A hand-turned nut has to squeeze an O-ring without twisting it, and this part carries the nut's push of about 300 N down to the ring. Measured from the mouth of the body that holds the ring, the counterbore is 12.7 mm across and 4.2 mm deep, then narrows at 20 degrees to the axis; the ring's top lies 3.0 mm down, and the nut's flat inner face stands 4.0 mm above the mouth, inside a 14.6 mm bore. A 9.525 ±0.127 mm glass tube passes through, the ring needs 0.6 mm of travel to seal and must never be pressed solid, and 3,000 parts a year will meet solvents and 121 °C steam.

The distance from ring to nut, 3.0 + 4.0 mm, gives the 7 mm length. It is turned from 316 bar with nose, flange and bore in one chucking, then faced, tumbled and passivated.

- The 12.6 mm nose slides in the counterbore with 0.1 mm of play. Its square end covers the ring's room, so the rubber has little gap to creep into.
- A 14.4 mm flange centres the rear in the nut's bore, so the tube meets the 9.7 mm hole squarely.
- The flange is 2 mm thick and starts 2.0 mm above the body. The nose stops on the taper after 1.4 mm, before the flange can touch, and so limits the squeeze.
- The tube enters over a 0.5 mm chamfer. The nose edges are broken by only 0.1 mm.

At 300 N the nose carries about 7 MPa, so strength does not set the wall.

The part in CadQuery (millimetres):

```python
"""Sleeve. The origin is the middle of its nose, 3.0 mm below the body's mouth before the ring is squeezed; +Z points to the nut."""

import cadquery as cq

TUBE_BORE = 9.7  # takes 3/8 in tube to ASTM A269, 9.525 +-0.127
ENTRY_CHAMFER = 0.5  # leads the tube into the sleeve
EDGE = 0.2
BREAK = 0.1
VAC_MINOR = 14.6
GLAND_D = 12.7
SLEEVE_L, SLEEVE_D = 7, GLAND_D - 0.1
FLANGE_T, FLANGE_D = 2, VAC_MINOR - 0.2  # passes the nut's thread crests

INNER, OUTER = cq.selectors.RadiusNthSelector(0), cq.selectors.RadiusNthSelector(1)

sleeve = (
    cq.Workplane("XY")
    .circle(SLEEVE_D / 2)
    .extrude(SLEEVE_L - FLANGE_T)
    .faces(">Z")
    .workplane()
    .circle(FLANGE_D / 2)
    .extrude(FLANGE_T)
    .faces(">Z")
    .workplane()
    .hole(TUBE_BORE)
)

# the corner under the flange, then the rims at the bottom and the top
sleeve = sleeve.edges(OUTER).edges(">Z").fillet(EDGE)
sleeve = sleeve.faces("<Z").edges().chamfer(BREAK)
sleeve = sleeve.faces(">Z").edges(OUTER).chamfer(2 * EDGE)
sleeve = sleeve.faces(">Z").edges(INNER).chamfer(ENTRY_CHAMFER)

result = sleeve
```
